A drone's drive wheel turns on a fixed axle with its motor inside. Distances run outward from the mounting adapter's face.

- The adapter holds the axle in a 12 mm bore to −12 mm, then in a slot for flats 10 mm across to −18 mm. An M12 × 1 nut sits behind.
- A 12 mm bore sleeve fills 0 to 11 mm.
- 6901 bearings sit at 11 to 17, 41.5 to 47.5 and 61.5 to 67.5 mm.
- The motor's stator, 15.5 mm bore, sits at 25.5 to 37 mm.
- The gear carrier needs flats 10 mm across at 54 to 61.5 mm.
- A 4 mm lead comes in at the nut's end and out just inboard of the stator.

Landing puts 900 N on the wheel at 37 mm. Drive torque peaks at 10.5 N m. It works outdoors. Four a drone, 400 a year.

The worst bending is at the adapter's face: 900 × 37 = 33 N m. With a 5.5 mm hole for the lead, the 12 mm section has a modulus of 162 mm³, so the stress is 205 MPa. The nut's 8 kN adds about 90 MPa. Quenched and tempered 42CrMo4 takes this with a good margin; zinc keeps off rust.

The axle is turned from both ends. A 15.5 mm collar from 17 to 41.5 mm seats the stator and gives two bearings their shoulders. The nut pulls the collar against bearing, sleeve and adapter.

The hole stops at 18 mm. A window, 12 × 5.6 mm, lets the lead out beside the stator and ends at 26 mm; beyond it the axle has no hole. Flats at both ends carry the wheel's torque into the adapter. They start 11.5 mm behind its face, so the bending falls on the full round.

The part in build123d (millimetres):

```python
"""Axle. Its nut clamps collar, inner bearing, sleeve and adapter with 8 kN. Landing at 1 m/s bends it with 205 MPa."""

from build123d import *

LEAD_IN = 0.5
BEARING_BORE = 12
ADAPTER_SEAT = 12
AXLE_FLATS, AXLE_TAIL, AXLE_BORE, AXLE_COLLAR, AXLE_TIP = 10, -25, 5.5, (17, 41.5), 67
GEAR_Z = (54, 58.5)
UP = (Align.CENTER, Align.CENTER, Align.MIN)
Z = Vector(0, 0, 1)


def facing(point, way, x_dir=None):
    return Plane(point, x_dir=x_dir, z_dir=way).location


def outline(corners, plane=Plane.XY):
    """A sketch through corners (x, y) or (x, y, radius)."""
    if sum(a[0] * b[1] - a[1] * b[0] for a, b in zip(corners, [*corners[1:], corners[0]])) < 0:
        corners = corners[::-1]
    with BuildSketch(plane) as sketch:
        Polygon(*[c[:2] for c in corners], align=None)
        for c in corners:
            if len(c) > 2:
                fillet(sketch.vertices().sort_by_distance((*c[:2], 0))[0], c[2])
    return sketch.sketch


def turn(profile):
    revolve(outline(profile, Plane.XZ), Axis.Z)


def boss(points, way, d, length, mode=Mode.ADD):
    with Locations(*[facing(p, way) for p in points]):
        Cylinder(d / 2, length, align=UP, mode=mode)


def drill(points, way, d, depth):
    boss(points, way, d, depth, Mode.SUBTRACT)


def brick(xs, ys, zs, mode=Mode.ADD):
    with Locations((sum(xs) / 2, sum(ys) / 2, sum(zs) / 2)):
        Box(abs(xs[1] - xs[0]), abs(ys[1] - ys[0]), abs(zs[1] - zs[0]), mode=mode)


AXLE_R, COLLAR_R = BEARING_BORE / 2 - 0.01, 7.75  # the standing inner rings slide on, with retaining compound
AXLE_PROFILE = [(0, AXLE_TAIL), (AXLE_R - 0.7, AXLE_TAIL), (AXLE_R, AXLE_TAIL + 0.7), (AXLE_R, AXLE_COLLAR[0]), (COLLAR_R, AXLE_COLLAR[0]), (COLLAR_R, AXLE_COLLAR[1] - 0.3),
                (COLLAR_R - 0.3, AXLE_COLLAR[1]), (AXLE_R, AXLE_COLLAR[1]), (AXLE_R, AXLE_TIP - LEAD_IN), (AXLE_R - LEAD_IN, AXLE_TIP), (0, AXLE_TIP)]
AXLE_DRILLED = AXLE_COLLAR[0] + 1
FLATS_END = 0.5 - ADAPTER_SEAT
WINDOW_Z, WINDOW_L, WINDOW_W = AXLE_COLLAR[0] + 3, 12, 5.6

with BuildPart() as axle:
    turn(AXLE_PROFILE)
    drill([(0, 0, AXLE_TAIL)], Z, AXLE_BORE, AXLE_DRILLED - AXLE_TAIL)
    for s in (1, -1):  # flats that take the wheel's torque from the planet carrier to the adapter
        for span in ((AXLE_TAIL, FLATS_END), (GEAR_Z[0], AXLE_TIP)):
            brick((s * AXLE_FLATS / 2, s * 10), (-10, 10), span, Mode.SUBTRACT)
    with BuildSketch(Plane.YZ.offset(-WINDOW_W / 2)):
        with Locations((0, WINDOW_Z)):
            SlotOverall(WINDOW_L, WINDOW_W, rotation=90)
    extrude(amount=BEARING_BORE, mode=Mode.SUBTRACT)

result = axle.part
```
